- To hold: a plastic carbon canister, 56 mm wide, 56 mm deep and 120 mm long, 250 g, hanging against the underside of a 3 mm steel deck.
- Datum: the deck's underside at the canister's middle. The long edges are rounded to 5 mm.
- Hose ports are on both 56 x 56 mm ends, which must stay free.
- The deck has two 6 mm holes, 45 mm to each side of the middle, across the canister's length.
- The deck's turned-down edge is 93 mm to one side.
- The canister must not slide or rattle under road shocks of 0.5 g, and must not be crushed.
- Splash water and petrol vapour; 1,000 a year.

A rattle-free hold needs some squeeze, in spite of tolerances in the plastic. The strap is a hat shape in 1.5 mm mild steel, 25 mm wide, laser cut, bent four times and powder coated. It goes round the middle, so both ends stay free.

Inside it is 56.4 mm wide, 0.2 mm clear on each side. Its depth makes the grip: with the strap touching the canister, the feet stand 1 mm short of the deck. Two M5 screws through 5.5 mm holes draw them up.

The feet are meant to bend. Each starts to yield at about 235 MPa x 9.4 mm³ / 15.3 mm = 145 N, so closing the gap limits the squeeze to a few hundred newtons, while the canister weighs 2.5 N. After that the feet keep their set, so a strap taken off should be replaced.

The model, in OpenSCAD:

```openscad
// Canister strap, drawn upside down: z = 0 is the deck's underside, and z points down from it.

$fn = 96;

SIDES = [-1, 1];
PLATE = 3;
LIGHT = 1.5;
CANISTER_W = 56;
STRAP_W = 25;
STRAP_SCREW = 45;
STRAP_SCREWS = [for (side = SIDES) [0, side * STRAP_SCREW]];
STRAP_DRAW = 1;  // the strap's feet stand short of the deck, so that its screws draw it tight on the canister

inside = (CANISTER_W + 0.4) / 2;
outside = inside + LIGHT;
end = STRAP_SCREW + 10;
foot_top = STRAP_DRAW + LIGHT;
top = CANISTER_W + LIGHT;
eps = 0.01;

// The inside radius of each bend is one thickness
bend = LIGHT;
foot_y = outside + bend;
foot_z = foot_top + bend;
top_y = inside - bend;
top_z = CANISTER_W - bend;

// Points of a quarter turn about c, from angle a to angle b
function quarter(c, r, a, b) =
    let (n = $fn / 4)
    [for (i = [0 : n]) let (t = a + (b - a) * i / n) c + r * [cos(t), sin(t)]];

// Profile of one side, with y across and z up
module half() {
    polygon(concat(
        [[0, CANISTER_W]],
        quarter([top_y, top_z], bend, 90, 0),
        quarter([foot_y, foot_z], bend + LIGHT, 180, 270),
        [[end, STRAP_DRAW], [end, foot_top]],
        quarter([foot_y, foot_z], bend, 270, 180),
        quarter([top_y, top_z], bend + LIGHT, 0, 90),
        [[0, top]]
    ));
}

module strap() {
    rotate([90, 0, 90])
        linear_extrude(STRAP_W, center = true)
            union() {
                half();
                mirror([1, 0]) half();
            }
}

module holes() {
    for (p = STRAP_SCREWS)
        translate([p[0], p[1], foot_top - PLATE])
            cylinder(d = 5.5, h = PLATE + eps);
}

difference() {
    strap();
    holes();
}
```
